Nitrogen at 2 bar vents a vacuum chamber through this rigid line under the machine's deck. The datum is the centre of its first end; x is to the right, y to the rear, z up.

- First end: a weld fitting for 6.35 mm tube with a 4.6 mm bore. The line leaves it toward +x.
- Last end: a like fitting at x −3, y −258.8, z −58, which the line enters toward −x.
- Between y −80 and −110 it must pass over a switchgear plate whose top edge is at z −23.
- From y −191 forward it must pass under the chamber's flange, whose underside is at z 0. The deck is at z +22.
- A 0.6 mm orifice at the last end sets the flow; the line must not add to it.
- The gas touches wafers, so the inside must stay clean and free of crevices.
- Both ends are joined by an orbital welding head. 25 a year.

The line must go over one obstacle and under the next, so it needs a step between them. It is one 316L tube, 6.35 × 0.9 mm, bent and then welded only at its ends, which leaves no joints or crevices on the way.

From the first fitting it runs 27 mm to the right, then forward at z 0, with 20 mm between tube and plate. At y −150, midway between plate and flange, it drops 58 mm. It continues forward under the chamber and turns back 30 mm to the last fitting. That makes four bends, all of 14 mm radius, so one tool does them.

The first and last legs leave 13 and 16 mm of straight tube for the welding head, and the ends are faced square. The 4.55 mm bore has 57 times the orifice's area, so the orifice alone sets the venting time.

The part in build123d (millimetres):

```python
"""Vent line. From the elbow over the control plate and under the chamber base to the vent valve.
The origin is the middle of that elbow, 46.7 mm to the left of the line's first end."""

from build123d import *

X = Vector(1, 0, 0)
Z = Vector(0, 0, 1)
CUT = Mode.SUBTRACT
RING_WEB = 3.9  # a centring ring holds KF and ISO flanges this far apart
SEAL_GASKET = 0.7
DECK_Z = 1085
SERVICE_INLETS = [(10, 45), (38, 45)]
CHAMBER_Y = 250
PORT_Z = 1005
PORT_R = 100
GAS_PLATE_Y = 604
CARRIER_T = 2
GAS_AXIS = 12.7
GAS_TUBE_D, GAS_TUBE_WALL, GAS_BEND, GAS_LEG, UNION_L = 6.35, 0.9, 14, 27, 16
UNION_REACH = SEAL_GASKET + UNION_L
GAS_Y = GAS_PLATE_Y + CARRIER_T + GAS_AXIS
VENT_JOG = 30
VENT_ELBOW_AT, VENT_ELBOW_DROP, VENT_ELBOW_REACH, VENT_STEP_Y, VENT_INLET_Z, VENT_INLET_REACH = (SERVICE_INLETS[0][0], GAS_Y + VENT_JOG), 22, 30, -150, 36, 37
VENT_END = Vector(VENT_INLET_REACH + UNION_REACH, CHAMBER_Y + PORT_R + RING_WEB + VENT_INLET_Z, PORT_Z) - Vector(*VENT_ELBOW_AT, DECK_Z - VENT_ELBOW_DROP)
VENT_RUN_X = VENT_ELBOW_REACH + UNION_REACH + GAS_LEG
VENT_ROUTE = [(VENT_RUN_X - GAS_LEG) * X, VENT_RUN_X * X, (VENT_RUN_X, VENT_STEP_Y, 0), (VENT_RUN_X, VENT_STEP_Y, VENT_END.Z), (VENT_RUN_X, VENT_END.Y, VENT_END.Z), VENT_END]


def seat(origin, axis=Z, x_dir=None):
    """The place whose z runs along axis."""
    return Location(Plane(origin=Vector(origin), x_dir=x_dir, z_dir=axis))


def bent_tube(d, wall, corners, radius):
    with BuildLine() as path:
        FilletPolyline(*corners, radius=radius)
    with BuildSketch(Plane(seat(corners[0], Vector(corners[1]) - Vector(corners[0])))) as section:
        Circle(d / 2)
        if wall:
            Circle(d / 2 - wall, mode=CUT)
    sweep(section.sketch, path.wire())


route = VENT_ROUTE

with BuildPart() as line:
    bent_tube(GAS_TUBE_D, GAS_TUBE_WALL, route, GAS_BEND)

result = line.part
```
